At the foot of a robot's telescopic drive shaft, a carbon tube must be joined to a universal joint. Measure from the joint's centre. The joint's hub has a 20 mm bore from 22 to 38 mm and a 6 mm cross pin at 30 mm. The tube, 45 mm outside and 41 mm inside, begins at 48 mm. At the shortest stroke a 35 mm washer inside the tube comes down to 46 mm. The joint passes 27.5 N m at peak, and 13.8 kN of pull if the platform falls. Air must get in and out of the tube, and washing water must drain. The yearly number is 800.

The piece is wet and has a highly loaded stub, so I turn it from duplex stainless 1.4462 bar. The stub is 19.99 mm, cross drilled for the pin. At that hole about 194 mm² remains, so the fall's pull gives 71 MPa. The floor above the stub is the weaker place: it is only 4 mm thick, from 38 to 42 mm, and reaches from the 20 mm stub out to a 36 mm bore. As a ring plate held at both edges it bends at 0.334 × 13 800 / 4² = 288 MPa. This floor decides the steel: 316 yields at about 205 MPa, so a fall could bend it for good, but the duplex yields at 450 MPa, just over one and a half times the stress.

The tube is glued into a socket 45.15 mm wide and 24 mm deep. The pull spreads over π × 45 × 24 = 3390 mm², only 4 MPa in the glue, and the 0.075 mm gap leaves room for it. The tube stands on a shoulder at 48 mm.

Below the shoulder the bore is 36 mm down to a floor at 42 mm, so the washer dips in without touching. A 4 mm hole right through, just above that floor, makes two vents at the lowest point. The outside is 49 mm, with a cone down to the joint.

CAD program (CadQuery, mm):

```python
"""Tube sleeve."""

import cadquery as cq

LEAD = 0.5  # lead-in on shafts and bores
YOKE_HUB = (22, 38)
CROSS_PIN = 30
SPLINE = 20
TUBE = (45, 41)
TUBE_FOOT = 48
SLEEVE_FLOOR = 42  # the floor is 4 thick and bends at 288 MPa in a fall, so the bar is duplex 1.4462

shaft = (SPLINE - 0.01) / 2
bore = (TUBE[0] + 0.15) / 2

# half section as (r, z), anticlockwise, its square outside corners chamfered
TUBE_SLEEVE = [
    (0, YOKE_HUB[0]),
    (shaft - LEAD, YOKE_HUB[0]),
    (shaft, YOKE_HUB[0] + LEAD),
    (shaft, YOKE_HUB[1]),
    (22, YOKE_HUB[1]),
    (24.5, 41),
    (24.5, 72 - LEAD),
    (24.5 - LEAD, 72),
    (bore + LEAD, 72),
    (bore, 72 - LEAD),
    (bore, TUBE_FOOT),
    (18 + LEAD, TUBE_FOOT),
    (18, TUBE_FOOT - LEAD),
    (18, SLEEVE_FLOOR),
    (0, SLEEVE_FLOOR),
]

# reamed through, with a lead-in on the +x side
CROSS_PIN_HOLE = (
    cq.Workplane("XY", origin=(0, 0, CROSS_PIN))
    .polyline([
        (SPLINE / 2, 0),
        (SPLINE / 2, 3 + LEAD),
        (SPLINE / 2 - LEAD, 3),
        (-SPLINE / 2, 3),
        (-SPLINE / 2, 0),
    ])
    .close()
    .revolve(360, (0, 0, 0), (1, 0, 0))
)

# the tube breathes and drains through them
TUBE_VENTS = (
    cq.Workplane("YZ", origin=(0, 0, SLEEVE_FLOOR + 2.5))
    .circle(4 / 2)
    .extrude(25, both=True)
)

result = (
    cq.Workplane("XZ")
    .polyline(TUBE_SLEEVE)
    .close()
    .revolve(360, (0, 0, 0), (0, 1, 0))
    .cut(CROSS_PIN_HOLE)
    .cut(TUBE_VENTS)
)
```
